- Holds a soft foam airframe down on the plastic skeleton of a toy quadcopter; eight places per aircraft, 1.6 million pieces a year.
- Below it: a round post, 3.2 mm across at its top, in a hole about 3.5 across in the foam. The foam stands 0.3 to 0.4 above the post's top before clamping.
- A tapping screw 1.4 × 5, head 2.7 across and 1.16 high, enters a pilot hole 5 deep in the post.
- Worst load: in a 1 m drop the skeleton pulls it into the foam with about 5 N.
- It is in plain sight on the wings; the screw's head should not catch fingers or carpet.

The foam is the weak partner, so the size comes from bearing area. A flange 5.8 across leaves about 17 mm² on the foam around the hole. The 5 N then press with 0.3 MPa, roughly where light bead foam begins to crush: it dents instead of tearing through, which the drop test must confirm.

The flat underside lands on the post after squeezing the foam by 0.3 to 0.4. The post therefore sets the clamping, and an eager screwdriver cannot crush the foam further.

The screw's head sits on a floor 0.8 thick, inside a collar 4.5 across and 2.3 high, and ends 0.3 below the rim. That leaves 4.2 of screw in the post.

It is injection moulded in PP, which does not crack under a small screw's head. All its faces draw along the axis, so a plain two-part mould with many cavities makes it. The outer corners of flange and collar are rounded to 0.4.

The model, in CadQuery:

```python
"""Retainer."""

import cadquery as cq

RETAINER_D, RETAINER_FLANGE, RETAINER_COLLAR, RETAINER_H, RETAINER_FLOOR = 5.8, 1.1, 4.5, 2.3, 0.8
CLEAR_D = 1.6
HEAD_ROOM_D = 3


def make_retainer():
    return (
        cq.Workplane("XZ")
        .polyline([
            (CLEAR_D / 2, 0),
            (RETAINER_D / 2, 0),
            (RETAINER_D / 2 - 0.05, RETAINER_FLANGE),
            (RETAINER_COLLAR / 2 + 0.05, RETAINER_FLANGE + 0.2),
            (RETAINER_COLLAR / 2, RETAINER_H),
            (HEAD_ROOM_D / 2, RETAINER_H),
            (HEAD_ROOM_D / 2 - 0.05, RETAINER_FLOOR),
            (CLEAR_D / 2, RETAINER_FLOOR),
        ])
        .close()
        .revolve(360, (0, 0), (0, 1))
        .edges("%CIRCLE")
        .filter(lambda e: e.radius() > RETAINER_COLLAR / 2 - 0.1 and round(e.Center().z, 3) in (RETAINER_FLANGE, RETAINER_H))
        .fillet(0.4)
    )


result = make_retainer()
```
